This piece closes the underside of a busbar casing and joins its two side sheets; 20,000 are needed a year. Measured from the casing's middle, the 1 mm sides have their outer faces at 51.5 mm, and their lower edges hook outward to 55.5 mm, reach 72 mm down and return to 65.5 mm. A soft foam cord fills each hook and covers its edge, where the lip must squeeze it to 1 mm to seal the seam. The inside floor lies 62.5 mm down. Hanging brackets grip lips 113 mm wide overall, between 63.5 and 73 mm down. Successive lengths butt every 1,200 mm. A 2.9 mm screw passes up through the centreline 7 mm from one end. Near each end a 3 mm thick collar slides on; its cheeks fill the space beside the sides down to 63.25 mm, and it must stop with its back 131 mm from the end. The run's weight bends the casing with up to 170 Nm. It hangs indoors, exposed to dust and water jets.

The section is constant over 1,200 mm, so I roll-form it from 1 mm galvanised DX51D and lacquer it. Each edge wraps the side's hook as a lip, which serves as both seam and bracket rail. The lips are rolled open and pressed shut on assembly, so no screws pierce the casing there. Inside radii are 2 mm at the lip's two lowest bends and 1 mm elsewhere.

Bending is light: 170 Nm over 126 mm between top and bottom floors is 1.35 kN, or about 13 MPa in the 101 mm wide floor.

For the collars I leave a 4 mm tab of each lip unturned, freed by 1.2 mm slits. It starts 131 mm from the end and reaches 3.2 mm past the lip's edge, so it overlaps the collar's cheek by about 3 mm. That makes four stops without an extra piece. But each leaves the lip open over 6.4 mm, where nothing presses the cord onto the hook's edge, so the cord alone isn't proof against jets there. I therefore have these four openings filled with sealant on assembly, about 0.1 ml each. It goes in just before the collar is pushed home, as the front slit then lies under the collar, and is smoothed over the cord and the rear slit afterwards. A 3.2 mm hole takes the screw.

The part in build123d (millimetres):

```python
"""Bottom channel, drawn upside down: z counts downward from the casing's middle, and x from the middle of the length."""

from build123d import *

LENGTH = 1200
HALF = LENGTH / 2
HEIGHT, DEPTH, SHEET = 146, 113, 1
LIP_H = 9.5
LIP_OUT = 5
SIDE_Y, FLOOR_Z = DEPTH / 2 - LIP_OUT, HEIGHT / 2 - LIP_H
DUCT_Y = SIDE_Y - SHEET
PLAY = 0.2
BLOCK_L = 252
COLLAR_T = 3
SEAL_T, SEAL_SQUEEZE = 3, 1
COLLAR_X = BLOCK_L / 2 + SEAL_T - SEAL_SQUEEZE
STOP_W, STOP_L, STOP_SLIT = 4, 5.2, 1.2  # tabs of the lips behind each collar
STOP_X = COLLAR_X + COLLAR_T + STOP_W / 2
FIXING_X = 7
SCREW_HOLE = 3.2


def mirrored(points):
    return [(-u, v) for u, v in reversed(points)] + points


LIP_Y, LIP_Z = (DEPTH - SHEET) / 2, (HEIGHT - SHEET) / 2
CHANNEL_FOLD = (mirrored([(DUCT_Y - SHEET / 2, FLOOR_Z - SHEET / 2), (DUCT_Y - SHEET / 2, LIP_Z), (LIP_Y, LIP_Z),
                          (LIP_Y, FLOOR_Z + SHEET / 2), (SIDE_Y + PLAY, FLOOR_Z + SHEET / 2)]), [1, 2, 2, 1] * 2, SHEET)


def folded(fold, length):
    """Adds a folded strip along x, centred on x = 0."""
    points, radii, t = fold
    with BuildSketch(Plane.YZ) as section:
        with BuildLine():
            FilletPolyline(points, radius=[r + t / 2 for r in radii])
        trace(line_width=t)
    extrude(section.sketch, length / 2, both=True)


def boss(places, size, z0, z1, r=0, taper=0, mode=Mode.ADD):
    """Adds a block at each place, of that size at z0 and narrowing toward z1."""
    with BuildPart() as block:
        with BuildSketch(Plane.XY.offset(z0)) as plan:
            Rectangle(*size)
            if r:
                fillet(plan.vertices(), r)
        extrude(amount=z1 - z0)
        if taper:
            draft(block.faces().sort_by(Axis.Z)[1:-1], Plane.XY.offset(z0), taper if z1 > z0 else -taper)
    with Locations(places):
        add(block.part, mode=mode)


def pocket(places, size, z0, z1, r=0, taper=0):
    boss(places, size, z0, z1, r, taper, Mode.SUBTRACT)


def pair(x, y=0):
    return [(-x, y), (x, y)]


def four(x, pitch):
    return pair(x, -pitch / 2) + pair(x, pitch / 2)


def bottom_section(fold):
    with BuildPart() as channel:
        folded(fold, LENGTH)
        with Locations((HALF - FIXING_X, 0, FLOOR_Z)):  # for the 2.9 mm screw
            Hole(SCREW_HOLE / 2)
    return channel.part


section = bottom_section(CHANNEL_FOLD)

root = FLOOR_Z + 2 * SHEET
with BuildPart() as channel:
    add(section)
    pocket(four(HALF - STOP_X, DEPTH), (STOP_W + 2 * STOP_SLIT, 2 * LIP_OUT), FLOOR_Z, root)  # filled with sealant on assembly
    boss(four(HALF - STOP_X, 2 * LIP_Y), (STOP_W, SHEET), root, root - STOP_L)

result = channel.part
```
